Rod-end cap for a 40 mm air cylinder: 10,000 a year, 10 bar (15 proof), -20 to +80 °C. Sizes in mm from the mounting face, plus toward the barrel.

- Barrel: end at 32, bore 40 with 1.5 lead-in, O-ring 37x1.5.
- Screws: four M6 on a 38 square, heads 9x24 sunk 1, 2.9 kN each.
- Customer: centring 35 d11, 10.5 long; G1/4 port; nose no further than -22.
- Rod: 16, in a bush 20x16 with 1.6 wire ring; seal 26x13 with a 28 bead 4.1 from its mouth.
- Piston: stops at 39, or 37 with buffer flat; boss 20x24.
- Cushion seal: groove 28x4.5, neck 26x1.5, pad 32 standing 2 proud.
- Needle, passing the trapped air: M5x0.5, collar bore 6, 2.5 seat 15.9 below the port face. Above it, a ring M8x0.5, 4.5 deep.

Many bores meet in one pressure-tight block, so I cast the shape and machine only the working faces. The port face stands 15.6 mm above the cushion pocket. A356 poured into a steel die with a riser feeds that thickness soundly; T6 gives it strength.

The outside is a round core with four lobes, drafted 1°. Under each screw head 7 mm of metal takes the clamp load.

The pocket is 23 mm across with its floor at 12 mm, 1 mm beyond the boss's tip with the buffer flat. Port and needle sit 4 and 8 mm either side of the middle, which leaves 3.3 mm between their threads.

Trapped air takes a 2.5 mm duct drilled from the spigot's end. It passes between the cushion and O-ring grooves with about 1.2 mm of wall each side, so it needs a guided drill.

In the nose, seal seat, wire-ring groove and bush seat follow in line from the mouth. It ends at -21.3 mm.

The part in FreeCAD (millimetres):

```python
"""Front cap."""

import FreeCAD as App
import Part
from FreeCAD import Vector
from math import radians, sqrt, tan

BORE = 40
WIDTH = 54
SCREW_PITCH = 38  # ISO 15552 mounting square
CAP_L = 32
LEAD = 0.4  # usual lead-in chamfer
EDGE, FINE_EDGE = 0.3, 0.2  # broken edges
CAP_CORE_D = 45.6  # at the barrel, where the die parts
CAP_TIP_R = (WIDTH - SCREW_PITCH) / 2
CAP_LOBE_W = 13.2
CAP_ROOT_R = 1
CAP_EDGE_R = 2.5
CAP_FACE_R = 0.6
CAP_DRAFT = 1
PAD_TOP = WIDTH / 2 + 0.1  # level port face
PAD_W = 37
PAD_FROM = 7
PAD_R = 1
CENTRING_D = 34.85  # ISO 15552 spigot, 35 d11
SPIGOT_D = BORE - 0.06
SPIGOT_L = 5
SPIGOT_END = CAP_L + SPIGOT_L
RING_GROOVE_W = 2
RING_GROOVE_DEPTH = 1.15  # from the sealed face
BARREL_RING_Z = CAP_L + 2.7  # behind the barrel's lead-in
POCKET_D = 23  # cushion pocket
POCKET_FLOOR = 12  # 1 mm clear of the boss with the buffer squeezed flat
CUSHION_GROOVE_D = 28
CUSHION_GROOVE_W = 4.5
CUSHION_MOUTH_D = 26
CUSHION_MOUTH_L = 1.5
BUFFER_SEAT_D, BUFFER_SEAT_L = 34, 2.5  # backs the buffer and leaves it room to bulge
BUFFER_SEAT_Z = SPIGOT_END - BUFFER_SEAT_L
CUSHION_GROOVE_Z = BUFFER_SEAT_Z - CUSHION_MOUTH_L - CUSHION_GROOVE_W
HEAD_HOLE_D = 9.4
SHANK_HOLE_D = 6.4
PORT_X, PORT_Z = -4, 20.5
PORT_D = 13.157
PORT_CORE_D = 11.8
PORT_THREAD_L = 11
PORT_CORE_L = 13.2
PORT_WAY_D = 8  # on into the cushion pocket
NEEDLE_X, NEEDLE_Z = 8, 13.5
RETAINER_D = 8
RETAINER_PITCH = 0.5
RETAINER_L = 4.5
RETAINER_TAP_L = RETAINER_L - 1.5 * RETAINER_PITCH
NEEDLE_BORE_D, NEEDLE_BORE_DEPTH = 6, 9
NEEDLE_THREAD_D, NEEDLE_PITCH = 5, 0.5  # M5 x 0.5
SEAT_D, SEAT_DEPTH = 2.5, 15.9
NEEDLE_THREAD_DEPTH = SEAT_DEPTH - 1.5 * NEEDLE_PITCH
DUCT_D, DUCT_X, DUCT_Y = 2.5, 10.2, 12.9  # bypass from the chamber to the needle
DUCT_L = 23
NOSE_L, NOSE_D = 21.3, 34
CENTRING_L = 10.5
NOSE_DRAFT = 2
NOSE_TIP_R = NOSE_D / 2 - (NOSE_L - CENTRING_L) * tan(radians(NOSE_DRAFT))
NOSE_ROOT_R, NOSE_RIM_R = 0.5, 0.8
SEAL_SEAT_D, SEAL_SEAT_L = 26, 13  # for a 16 x 26 self-retaining rod seal
SEAL_GROOVE_D, SEAL_GROOVE_R, SEAL_GROOVE_AT = 28, 1.1, 4.1  # half round, for the seal's bead
SEAL_LEAD = 0.7
SEAL_FLOOR = SEAL_SEAT_L - NOSE_L
BUSH_D = 20
BUSH_L = 16
SNAP_WIRE = 1.6
SNAP_GROOVE_D, SNAP_GROOVE_R = BUSH_D + SNAP_WIRE, 0.9
SNAP_Z = SEAL_FLOOR + 2
BUSH_Z = SNAP_Z + SNAP_WIRE / 2
ROD_WAY_D = 17.5
SCREW_HEAD_L = 24
SCREW_SUNK = 1
SCREW_SEAT = SCREW_SUNK + SCREW_HEAD_L
JIG_DRILL_POINT = 118

ORIGIN, UP = Vector(0, 0, 0), Vector(0, 0, 1)


def half_section(*corners):
    """The face (radius, z) that a turned shape is revolved from."""
    points = [Vector(r, 0, z) for r, z in corners]
    return Part.Face(Part.makePolygon(points + points[:1]))


def turned(*corners):
    """The solid turned about the Z axis from its (radius, z) corners."""
    return half_section(*corners).revolve(ORIGIN, UP, 360)


def band(inner_d, outer_d, z, width):
    """A plain ring or groove that starts at z."""
    return turned((inner_d / 2, z), (outer_d / 2, z), (outer_d / 2, z + width), (inner_d / 2, z + width))


def point_l(d, point):
    """Length of a drill's point."""
    return d / 2 / tan(radians(point / 2))


def drilled(d, depth, point):
    """A drilled hole from z = 0 downward."""
    return turned((0, 0), (d / 2, 0), (d / 2, -depth), (0, -depth - point_l(d, point)))


def line(start, end):
    return Part.LineSegment(start, end).toShape()


def arc(start, middle, end):
    return Part.Arc(start, middle, end).toShape()


def arc_middle(centre, radius, start, end):
    """The middle of the shorter arc from start to end."""
    outward = start + end - centre * 2
    return centre + outward * (radius / outward.Length)


def lobed_outline(core_d, tip_r, lobe_w, root_r, edge_r):
    """A round core with four lobes on the diagonals, filled flat on the port side."""
    core_r = core_d / 2
    screw = SCREW_PITCH / 2
    side = screw + tip_r
    diagonal = 1 / sqrt(2)

    # Root of a lobe, between the core and the flank
    across = lobe_w / 2 + root_r
    along = sqrt((core_r + root_r) ** 2 - across ** 2)
    root = Vector((along + across) * diagonal, (along - across) * diagonal, 0)
    root_core = root * (core_r / (core_r + root_r))
    root_flank = root + Vector(-root_r * diagonal, root_r * diagonal, 0)
    root_middle = arc_middle(root, root_r, root_core, root_flank)

    # Outer edge of a lobe, between the flank and the side
    edge_x = side - edge_r
    edge = Vector(edge_x, edge_x - (lobe_w / 2 - edge_r) * sqrt(2), 0)
    edge_flank = edge + Vector(edge_r * diagonal, -edge_r * diagonal, 0)
    edge_side = edge + Vector(edge_r, 0, 0)
    edge_middle = arc_middle(edge, edge_r, edge_flank, edge_side)

    tip_start, tip_end = Vector(side, screw, 0), Vector(screw, side, 0)
    tip_middle = Vector(screw + tip_r * diagonal, screw + tip_r * diagonal, 0)
    tip = arc(tip_start, tip_middle, tip_end)

    def below(p):
        return Vector(p.x, -p.y, 0)

    # One side from lobe to lobe, with the tip that follows it
    quarter = [
        line(below(tip_start), below(edge_side)),
        arc(below(edge_side), below(edge_middle), below(edge_flank)),
        line(below(edge_flank), below(root_flank)),
        arc(below(root_flank), below(root_middle), below(root_core)),
        arc(below(root_core), Vector(core_r, 0, 0), root_core),
        arc(root_core, root_middle, root_flank),
        line(root_flank, edge_flank),
        arc(edge_flank, edge_middle, edge_side),
        line(edge_side, tip_start),
        tip,
    ]
    edges = [e.rotated(ORIGIN, UP, angle) for angle in (180, 270, 0) for e in quarter]
    edges.append(line(tip_end, Vector(-screw, side, 0)))
    edges.append(tip.rotated(ORIGIN, UP, 90))
    return Part.Wire(edges)


def cap_block():
    """The drafted, lobed body."""
    less = CAP_L * tan(radians(CAP_DRAFT))
    at_barrel = lobed_outline(CAP_CORE_D, CAP_TIP_R, CAP_LOBE_W, CAP_ROOT_R, CAP_EDGE_R)
    at_face = lobed_outline(CAP_CORE_D - 2 * less, CAP_TIP_R - less, CAP_LOBE_W - 2 * less,
                            CAP_ROOT_R + less, CAP_EDGE_R - less)
    block = Part.makeLoft([at_face, at_barrel.translated(Vector(0, 0, CAP_L))], True, True)
    return block.makeFillet(CAP_FACE_R, [e for e in block.Edges if abs(e.CenterOfMass.z) < 0.01])


def port_hole(x, z, d, depth):
    """A flat-bottomed hole from the port pad inward."""
    return Part.makeCylinder(d / 2, depth, Vector(x, PAD_TOP, z), Vector(0, -1, 0))


def port_sink(x, z, d, chamfer, depth=0):
    """The 90 degree countersink of a hole that starts at depth below the port pad."""
    return Part.makeCone(d / 2 + chamfer, d / 2, chamfer, Vector(x, PAD_TOP - depth, z), Vector(0, -1, 0))


def pocket_mouth_profile():
    """(radius, z) of the buffer's seat and the mouth of the cushion pocket, from the spigot's end inward."""
    seat_r, mouth_r = BUFFER_SEAT_D / 2, CUSHION_MOUTH_D / 2
    return [(seat_r + EDGE, SPIGOT_END), (seat_r, SPIGOT_END - EDGE), (seat_r, BUFFER_SEAT_Z),
            (mouth_r + LEAD, BUFFER_SEAT_Z), (mouth_r, BUFFER_SEAT_Z - LEAD), (mouth_r, CUSHION_GROOVE_Z)]


def cap_body():
    """The cap without its nose: body, spigot, cushion pocket, port, cushion valve and screw holes."""
    groove_r = BORE / 2 - RING_GROOVE_DEPTH
    needle_core_r = (NEEDLE_THREAD_D - NEEDLE_PITCH) / 2
    pad = Part.makeBox(PAD_W, 2, CAP_L - PAD_FROM, Vector(-PAD_W / 2, PAD_TOP - 2, PAD_FROM))
    pad = pad.makeFillet(PAD_R, [e for e in pad.Edges if e.CenterOfMass.z < PAD_FROM + 0.01 and e.Length < 2.01])
    cap = cap_block().fuse(pad).removeSplitter()
    # Spigot into the barrel, with its O-ring groove
    spigot = turned((0, CAP_L), (SPIGOT_D / 2, CAP_L), (SPIGOT_D / 2, SPIGOT_END - LEAD),
                    (SPIGOT_D / 2 - LEAD, SPIGOT_END), (0, SPIGOT_END))
    cap = cap.fuse(spigot).removeSplitter()
    cuts = [band(2 * groove_r, BORE, BARREL_RING_Z - RING_GROOVE_W / 2, RING_GROOVE_W)]
    # Cushion pocket, with the seat of the buffer and the groove of its seal
    cuts += [
        turned((0, SPIGOT_END), *pocket_mouth_profile(), (POCKET_D / 2, CUSHION_GROOVE_Z),
               (POCKET_D / 2, POCKET_FLOOR), (0, POCKET_FLOOR)),
        band(POCKET_D, CUSHION_GROOVE_D, CUSHION_GROOVE_Z, CUSHION_GROOVE_W),
    ]
    # Port
    cuts += [
        port_hole(PORT_X, PORT_Z, PORT_D, PORT_THREAD_L),
        port_sink(PORT_X, PORT_Z, PORT_D, LEAD),
        port_hole(PORT_X, PORT_Z, PORT_CORE_D, PORT_CORE_L),
        port_hole(PORT_X, PORT_Z, PORT_WAY_D, PAD_TOP),
    ]
    # Cushion valve: the retainer's thread and shoulder, seal bore, thread, chamber and the seat into the pocket
    cuts += [
        port_hole(NEEDLE_X, NEEDLE_Z, RETAINER_D, RETAINER_TAP_L),
        port_sink(NEEDLE_X, NEEDLE_Z, RETAINER_D, FINE_EDGE),
        port_hole(NEEDLE_X, NEEDLE_Z, RETAINER_D - RETAINER_PITCH, RETAINER_L),
        port_hole(NEEDLE_X, NEEDLE_Z, NEEDLE_BORE_D, NEEDLE_BORE_DEPTH),
        port_hole(NEEDLE_X, NEEDLE_Z, NEEDLE_THREAD_D, NEEDLE_THREAD_DEPTH),
        port_hole(NEEDLE_X, NEEDLE_Z, 2 * needle_core_r, SEAT_DEPTH),
        port_hole(NEEDLE_X, NEEDLE_Z, SEAT_D, PAD_TOP),
        port_sink(NEEDLE_X, NEEDLE_Z, NEEDLE_BORE_D, FINE_EDGE, RETAINER_L),
    ]
    cuts.append(drilled(DUCT_D, DUCT_L, JIG_DRILL_POINT).translated(Vector(DUCT_X, DUCT_Y, SPIGOT_END)))
    # Screw holes
    for x in (-SCREW_PITCH / 2, SCREW_PITCH / 2):
        for y in (-SCREW_PITCH / 2, SCREW_PITCH / 2):
            at = Vector(x, y, 0)
            cuts += [
                Part.makeCylinder(SHANK_HOLE_D / 2, SPIGOT_END, at),
                Part.makeCylinder(HEAD_HOLE_D / 2, SCREW_SEAT, at),
                Part.makeCone(HEAD_HOLE_D / 2 + EDGE, HEAD_HOLE_D / 2, EDGE, at, UP),
            ]
    for tool in cuts:
        cap = cap.cut(tool)
    return cap.removeSplitter()


def nose_profile():
    """(radius, z) of the front cap's nose, from its mouth to the mounting face."""
    step = (CENTRING_D - NOSE_D) / 2
    return [(NOSE_TIP_R, -NOSE_L), (NOSE_D / 2, -CENTRING_L - step), (CENTRING_D / 2, -CENTRING_L), (CENTRING_D / 2, 0)]


def nose_bore_profile():
    """(radius, z) of seal seat, bush seat and rod way, from the mouth to the cushion pocket."""
    return [(SEAL_SEAT_D / 2 + SEAL_LEAD, -NOSE_L), (SEAL_SEAT_D / 2, SEAL_LEAD - NOSE_L), (SEAL_SEAT_D / 2, SEAL_FLOOR),
            (BUSH_D / 2 + LEAD, SEAL_FLOOR), (BUSH_D / 2, SEAL_FLOOR + LEAD), (BUSH_D / 2, BUSH_Z + BUSH_L),
            (ROD_WAY_D / 2, BUSH_Z + BUSH_L), (ROD_WAY_D / 2, POCKET_FLOOR)]


def nose_grooves():
    """(root diameter, radius, z) of the half-round grooves for the rod seal's bead and the snap ring."""
    return [(SEAL_GROOVE_D, SEAL_GROOVE_R, SEAL_GROOVE_AT - NOSE_L), (SNAP_GROOVE_D, SNAP_GROOVE_R, SNAP_Z)]


def root_edge(part):
    """Where a centring spigot meets the mounting face."""
    circles = [e for e in part.Edges if abs(e.CenterOfMass.z) < 0.01 and isinstance(e.Curve, Part.Circle)]
    return [e for e in circles if abs(e.Curve.Radius - CENTRING_D / 2) < 0.01]


cap = cap_body().fuse(turned((0, -NOSE_L), *nose_profile(), (0, 0))).removeSplitter()
cap = cap.makeFillet(NOSE_RIM_R, [e for e in cap.Edges if e.CenterOfMass.z < -NOSE_L + 0.01])
cap = cap.makeFillet(NOSE_ROOT_R, root_edge(cap))
cap = cap.cut(turned((0, -NOSE_L), *nose_bore_profile(), (0, POCKET_FLOOR)))
for root_d, radius, z in nose_grooves():
    cap = cap.cut(Part.makeTorus(root_d / 2 - radius, radius, Vector(0, 0, z)))

result = cap.removeSplitter()
Part.show(result)
```
